This is the spindle of a quadcopter's front rotor. It turns at up to 5,900 rpm, outdoors and unsealed.

Heights are from the arm's underside. Two ball bearings, 2 x 5 x 2.5 mm, carry it: the lower one's bottom face is at -3, the upper one's top face at 6.5. Their inner rings are 3 mm across. A plastic gear is pressed on from above after the spindle has come up through both bearings. The gear's hub starts at 6.65 and has a 1.83 mm bore up to 24.3; the tip of a screw sits at 24.6. The gear body takes the drive torque to the propeller itself. The spindle must carry 0.6 N of upward thrust into the lower bearing, and a 0.66 N side load from the teeth at height 10.75. Below the lower bearing there is 3 mm of free height. 300,000 a year.

Thrust pulls the rotor upward, so the spindle needs a shoulder under the lower bearing. I head it from stainless 420 wire: at 300,000 a year that wastes far less steel than turning a collar down from bar. The steel can be hardened, and it resists damp grass.

The head is 2.9 mm across and 0.8 mm high, so it bears on the 3 mm inner ring and never touches the outer one. The journal is 2 mm, ground, and runs through both bearings to 6.5. Above it the spindle steps to 1.9 mm over its knurl, which passes the bearings freely and then grips the gear's 1.83 mm bore.

The knurled end stops at 24.0, clear of the screw, and its 6.5 mm of knurl hold the gear. The side load bends the shaft by 0.66 x 5.5 = 3.6 N mm at the upper bearing, about 5 MPa, so a crash, not running, decides the strength it needs.

CAD program (CadQuery, mm):

```python
"""Front shaft."""

import cadquery as cq

SCREW_LENGTH = 5
SEAM = 22                        # height of the arm's underside above the level from which HUB_Z is counted
BEARING_BORE = 2
TOWER_BOTTOM = -3
BEARING_TOP = 6.5
SHAFT_D = BEARING_BORE
KNURL_D = 1.9
SHAFT_HEAD = (2.9, 0.8)
END_PLAY = 0.15                  # set by a gauge as the gear is pressed on
HUB_Z = 46.4
HUB_H = 5.2


def shaft_top(seam):
    return HUB_Z + HUB_H - SCREW_LENGTH - 0.6 - seam


def shaft_profile(seam, stock=0.0):
    """(r, z) from the head to the knurled end; stock: left on the journal for grinding."""
    (head_d, head_h), top, step = SHAFT_HEAD, shaft_top(seam), BEARING_TOP + END_PLAY
    return [(0, TOWER_BOTTOM - head_h), (head_d / 2 - 0.2, TOWER_BOTTOM - head_h), (head_d / 2, TOWER_BOTTOM - head_h + 0.2), (head_d / 2, TOWER_BOTTOM),
            (SHAFT_D / 2 + stock, TOWER_BOTTOM), (SHAFT_D / 2 + stock, step - 0.15), (KNURL_D / 2, step + 0.1), (KNURL_D / 2, top - 0.3), (KNURL_D / 2 - 0.2, top), (0, top)]


seam = SEAM

result = (
    cq.Workplane("XZ")
    .polyline(shaft_profile(seam))
    .close()
    .revolve(360, (0, 0), (0, 1))
)
```
